A buoy hangs on to its docking pin through one link, which must let it roll 33° and pitch 22° without passing a bending moment.

Below, the pin ends in a tongue of 30 mm round bar with two flats, 24 mm apart. Above, the buoy's swivel ends in another of the same size, turned by 90°. Each reaches 12 mm past its bolt's axis, with 3 mm chamfers. Both bolts are shoulder screws with a shoulder of 10 × 40 mm, and a nut beyond it. Keep the two axes within 55 mm of each other.

In service the link carries up to 640 N of rope pull. If the latch jams, the winch hangs from it in air: 4.3 kN with a rough ship allowed for. It works in sea water, bonded to a zinc anode through the bolts. Five a year.

Two crossed hinges in one block answer the need for free roll and pitch. I saw it from 40 mm square 304 bar, since the bolts' shoulders are 40 mm long, and mill a slot through from each end at right angles.

Each slot is 24.6 mm wide, 0.6 mm more than the tongue, and leaves ears 7.7 mm thick. It runs 18.5 mm past the bolt, because a tongue's corner sweeps a radius of 17.5 mm. With 9 mm of metal between the slots, the axes come 46 mm apart. The slots' roots are rounded to 8 mm, and clear the edges of a centred tongue by only 0.2 mm at 33°, so the swing must be tried at assembly.

At 4.3 kN the bolt presses on the ears with 4,300/(2 × 7.7 × 10) = 28 MPa, which is low for 304. The ears end 14 mm beyond each axis. Both bolt holes are reamed in a jig, so that they stay square to each other.

CAD program (build123d, mm):

```python
"""Toggle. Lets the buoy pitch and roll on its pin."""

from collections import namedtuple
from build123d import *

TOGGLE_W = 40
TOGGLE_SPAN = 46
TOGGLE_END = 14
TONGUE_W = 24
X, Y, Z = Vector(1, 0, 0), Vector(0, 1, 0), Vector(0, 0, 1)
Bore = namedtuple("Bore", "at along d depth tap pitch thread ream flat", defaults=(0, 0, 0, 0, False))


def outline(corners, plane=Plane.XY):
    """A sketch through corners (u, v), or (u, v, radius) where they are rounded."""
    with BuildSketch(plane) as sketch:
        Polygon(*[c[:2] for c in corners], align=None)
        for u, v, radius in (c for c in corners if len(c) == 3):
            fillet(sketch.vertices().sort_by_distance((u, v))[0], radius)
    return sketch.sketch


def reamed(at, along, d, depth):
    return Bore(at, along, round(d - 0.2, 1), depth, ream=d)


def drill(holes):
    """Cuts these holes in the piece that is being built."""
    for hole in holes:
        r = hole.d / 2
        steps = [(hole.tap / 2, 0), (hole.tap / 2, hole.thread), (r, hole.thread)] if hole.tap else [(r, 0)]
        if hole.ream:
            steps = [(hole.ream / 2, 0), (hole.ream / 2, hole.depth - 1), (r, hole.depth - 1)]
        point = 0 if hole.flat else 0.6 * r
        mouth = Plane(hole.at, z_dir=hole.along)
        cutter = mouth * outline([(0, 0), *steps, (r, hole.depth), (0, hole.depth + point)], Plane.XZ)
        revolve(cutter, Axis(hole.at, hole.along), mode=Mode.SUBTRACT)


TOGGLE_SLOT = (TONGUE_W + 0.6, 18.5)    # its width, and its depth beyond the bolt
TOGGLE_HOLES = [reamed(way * TOGGLE_W / 2 + Z * z, -way, 10, TOGGLE_W + 3) for way, z in ((Y, 0), (X, TOGGLE_SPAN))]


def toggle_slots():
    """The lower one, along x, and the upper one, along y."""
    width, depth = TOGGLE_SLOT
    return [outline([(-width / 2, root, 8), (width / 2, root, 8), (width / 2, mouth), (-width / 2, mouth)], plane)
            for plane, root, mouth in ((Plane.YZ, depth, -2 * TOGGLE_END), (Plane.XZ, TOGGLE_SPAN - depth, TOGGLE_SPAN + 2 * TOGGLE_END))]


with BuildPart() as part:
    with Locations((0, 0, TOGGLE_SPAN / 2)):
        Box(TOGGLE_W, TOGGLE_W, TOGGLE_SPAN + 2 * TOGGLE_END)
    for slot in toggle_slots():
        extrude(slot, TOGGLE_W, both=True, mode=Mode.SUBTRACT)
    drill(TOGGLE_HOLES)

result = part.part
```
